The rod end of a 40 mm servo cylinder needs a body that joins barrel and gland and stops the piston softly. From the lower face, the barrel enters up to 30 mm deep with an M52 x 1.5 thread and a 49 mm spigot. The gland comes from above, with a 44 mm spigot down to 56 mm, an O-ring at 65 to 69 mm, an M48 x 1.5 thread and its flange at 110 mm. The piston's top, 39.34 mm across, must be braked over the last 10 mm below the gland; the trapped oil reaches 400 bar, and neither barrel nor piston seal may feel it. Connect a G1/4 oil pipe at 39 mm, a pressure sensor that reads the trapped oil, a bleed plug and a G1/8 leak-oil line from the gland. The part is made 24 times a year.

I put the braking in solid steel, beyond the oil port. The piston first passes a 42 mm gallery, where the G1/4 port opens, and then enters a 39.5 mm pocket with 0.08 mm all round. Pressure rises only in the pocket; barrel and piston seal stay on the port's side.

The trapped oil also reaches the 44 mm gland seat. Between that and the 70 mm flats, 400 bar gives 40·(35² + 22²)/(35² − 22²) = 92 MPa before the ports add their share, which C45 bears well.

Two more G1/4 ports, at 57 mm on opposite flats, open at the pocket's top, where air gathers. One takes the sensor and the other the bleed plug, whichever way round the leg is mounted. Their threads end at 63.6 mm, below the gland's O-ring. The leak-oil port at 86 mm opens above the O-ring's lead-in, so the ring passes no sharp edge.

The body is turned from both ends; then four flats are milled and drilled.

The part in CadQuery (millimetres):

```python
"""Head. Rod-side port on the +X flat, below the cushion pocket; a port for sensor or bleed plug on either Y flat, at the pocket's top; the leak-oil port on the -X flat."""

import math
import cadquery as cq

M48F_D, M52F_D = 48, 52
G18_D, G18_CORE = 9.728, 8.8  # core: tap drill or bore
G14_D, G14_CORE = 13.157, 11.8
DRILL_POINT = 118

LEAD_IN = 0.5
END_AF, END_D = 70, 88  # square ends with turned corners
HEAD_L = 110
SOCKET = 30
SPIGOT_D = 49
SOCKET_IN = [(M52F_D + 1, 0), (M52F_D, 0.5), (M52F_D, 21), (SPIGOT_D + 1, 21), (SPIGOT_D, 22), (SPIGOT_D, SOCKET)]  # diameter, depth
SOCKET_RELIEF = (52.5, 17, 21)
SOCKET_GROOVES = {"thread relief": SOCKET_RELIEF, "undercut": (SPIGOT_D + 0.6, SOCKET - 2, SOCKET)}
POCKET_D = 39.5
CUSHION_L = 10
GLAND_SEAT = 44
GLAND_SUNK = 54
GALLERY_D = 42
PORT_B_Z, BLEED_Z, DRAIN_Z, POCKET_Z = 39, 57, 86, HEAD_L - GLAND_SUNK - CUSHION_L  # from the head's lower face
HEAD_OUT = [(END_D - 4, 0), (END_D, 2), (END_D, HEAD_L - 2), (END_D - 4, HEAD_L)]
HEAD_TOP_IN = [(M48F_D + 1, 0), (M48F_D, 0.5), (M48F_D, 30), (GLAND_SEAT + 1.5, 30), (GLAND_SEAT, 32), (GLAND_SEAT, GLAND_SUNK + 0.5), (POCKET_D, GLAND_SUNK + 0.5)]  # diameter, depth
HEAD_CUSHION = [(GALLERY_D, SOCKET), (GALLERY_D, POCKET_Z), (POCKET_D + 2 * LEAD_IN, POCKET_Z), (POCKET_D, POCKET_Z + LEAD_IN)]
HEAD_RELIEF = (49, 25, 30)
# at, along, thread diameter, tapped depth, core diameter, depth of the full core diameter
HEAD_HOLES = [
    ((END_AF / 2, 0, PORT_B_Z), (-1, 0, 0), G14_D, 18, G14_CORE, 21),
    ((0, END_AF / 2, BLEED_Z), (0, -1, 0), G14_D, 18, G14_CORE, 21),
    ((0, -END_AF / 2, BLEED_Z), (0, 1, 0), G14_D, 18, G14_CORE, 21),
    ((-END_AF / 2, 0, DRAIN_Z), (1, 0, 0), G18_D, 14, G18_CORE, 16),
]


def turned(points):
    """A solid round piece about Z, from (diameter, z) pairs."""
    section = [(0, points[0][1]), *((d / 2, z) for d, z in points), (0, points[-1][1])]
    return cq.Workplane("XZ").polyline(section).close().revolve(360, (0, 0), (0, 1))


def inner_groove(d, z0, z1):
    return cq.Workplane("XY", origin=(0, 0, min(z0, z1))).circle(d / 2).extrude(abs(z1 - z0))


def drilled(at, along, thread_d, tapped, core, depth):
    """The room that drill and tap leave."""
    tip = depth + core / 2 / math.tan(math.radians(DRILL_POINT / 2))
    room = (
        cq.Workplane("XZ")
        .polyline([(0, 0), (thread_d / 2, 0), (thread_d / 2, tapped), (core / 2, tapped), (core / 2, depth), (0, tip)])
        .close()
        .revolve(360, (0, 0), (0, 1))
    )
    return cq.Workplane(obj=room.val().moved(cq.Plane(origin=at, normal=along).location))


head = turned(HEAD_OUT).intersect(cq.Workplane("XY").box(END_AF, END_AF, 4 * HEAD_L))
head = head.cut(turned([*SOCKET_IN, *HEAD_CUSHION, *((d, HEAD_L - z) for d, z in reversed(HEAD_TOP_IN))]))
for groove in SOCKET_GROOVES.values():
    head = head.cut(inner_groove(*groove))
head = head.cut(inner_groove(HEAD_RELIEF[0], *(HEAD_L - z for z in HEAD_RELIEF[1:])))
for hole in HEAD_HOLES:
    head = head.cut(drilled(*hole))

result = head
```
